A toy's flat gearbox needs its third gear, which takes the drive from one acetal gear and passes it to another at a different height.

Heights are from the gearbox's middle level. The gear runs on a fixed 2 mm steel axle, between bosses 4.6 wide that end at −5.95 and 5.35. The driver has 10 teeth of module 0.75, 13.5 away, from −6 to −0.9. The driven wheel has 28 teeth of module 0.8, 15.2 away, from 2.4 to 5.3. The steps wanted are 2.6 and 2.8 to 1.

Three things pass close by. The driver's own large wheel comes within 5.4 of the axle between −0.9 and 2. A sliding rack comes within 5.9, above −1.9. The driven gear has a toothed sector that comes within 7.2, above −2.4.

It turns at about 1,200 rpm. At a stall the driven wheel resists with 0.42 N m. One per toy, 100,000 a year.

The two ratios give a wheel of 26 teeth at module 0.75 and a pinion of 10 at module 0.8. I mould them as one piece, so no joint has to carry the torque between them.

The wheel reaches 10.2 from the axle, so it has to run below both the rack and the sector. It lies from −5.8 to −2.8, which leaves 0.4 under the sector. The pinion goes from there up to 5.2. Its tips reach 4.96 and so pass the driver's large wheel by 0.4 and the rack by 0.9.

At a stall the pinion's teeth carry 0.42 / 0.0112 = 37.5 N on the 2.8 mm of face shared with the driven wheel. The teeth are 8 long, so the rest of their length backs them up. An outward profile shift of 0.35 module also thickens their roots; the wheel has the opposite shift.

Nylon 6 suits a gear whose partners are both acetal. The bore is 2.1, a free fit on the axle. The gate is on the wheel's face, outside the boss that it runs on.

The model, in FreeCAD:

```python
"""Third gear."""

import FreeCAD as App
import Part
from FreeCAD import Vector
from math import acos, cos, degrees, pi, radians, sin, tan

STAGES = [(0.6, 10, 24), (0.7, 10, 22), (0.75, 10, 26), (0.8, 10, 28)]  # module, driving and driven teeth: 38.4 to 1
GEAR_Z = [(-5, 8.4), (-6, 2), (-5.8, 5.2), (-2.4, 8.4)]  # from face to face
SHIFT, BACKLASH = 0.35, 0.16  # in modules


def polar(r, angle):
    return Vector(r * cos(radians(angle)), r * sin(radians(angle)), 0)


def prism(shape, a, b):
    """The shape at height a, run to height b."""
    return shape.translated(Vector(0, 0, a)).extrude(Vector(0, 0, b - a))


def half_tooth(module, teeth, shift, r):
    """Half the angle, in degrees, that an involute tooth of 20 degrees takes up at a radius."""
    involute = lambda a: tan(a) - a
    base = module * teeth / 2 * cos(radians(20))
    return degrees((pi / 2 + 2 * shift * tan(radians(20)) - BACKLASH / 2) / teeth + involute(radians(20)) - involute(acos(min(base / r, 1))))


def toothed(module, teeth, shift=0, phase=0):
    """A spur gear's outline."""
    pitch = module * teeth / 2
    root, tip = pitch + module * (shift - 1.2), pitch + module * (shift + (0.85 if shift > 0 else 0.9))
    foot = max(pitch * cos(radians(20)), root)
    middle = 0.55 * foot + 0.45 * tip
    spot = lambda r, at, way: polar(r, at + way * half_tooth(module, teeth, shift, r))
    edges = []
    for k in range(teeth):
        at = phase - k * 360 / teeth
        after = phase - (k + 1) * 360 / teeth
        if foot > root:
            edges.append(Part.LineSegment(spot(root, at, 1), spot(foot, at, 1)).toShape())
        edges.append(Part.Arc(spot(foot, at, 1), spot(middle, at, 1), spot(tip, at, 1)).toShape())
        edges.append(Part.Arc(spot(tip, at, 1), polar(tip, at), spot(tip, at, -1)).toShape())
        edges.append(Part.Arc(spot(tip, at, -1), spot(middle, at, -1), spot(foot, at, -1)).toShape())
        if foot > root:
            edges.append(Part.LineSegment(spot(foot, at, -1), spot(root, at, -1)).toShape())
        edges.append(Part.Arc(spot(root, at, -1), polar(root, (at + after) / 2), spot(root, after, 1)).toShape())
    return Part.Face(Part.Wire(edges))


def pinion_of(stage):
    module, teeth, _ = STAGES[stage]
    return toothed(module, teeth, SHIFT)


def wheel_of(stage):
    module, _, teeth = STAGES[stage]
    return toothed(module, teeth, -SHIFT, 180 / teeth)


def axle_hole(k):
    """The hole that a straight core pin forms."""
    a, b = GEAR_Z[k]
    return Part.makeCylinder(((3 if k == 3 else 2) + 0.1) / 2, b - a, Vector(0, 0, a))


gear = prism(wheel_of(2), GEAR_Z[2][0], -2.8)
gear = gear.fuse(prism(pinion_of(3), -2.8, GEAR_Z[2][1])).removeSplitter()
gear = gear.cut(axle_hole(2))

result = gear
Part.show(result)
```
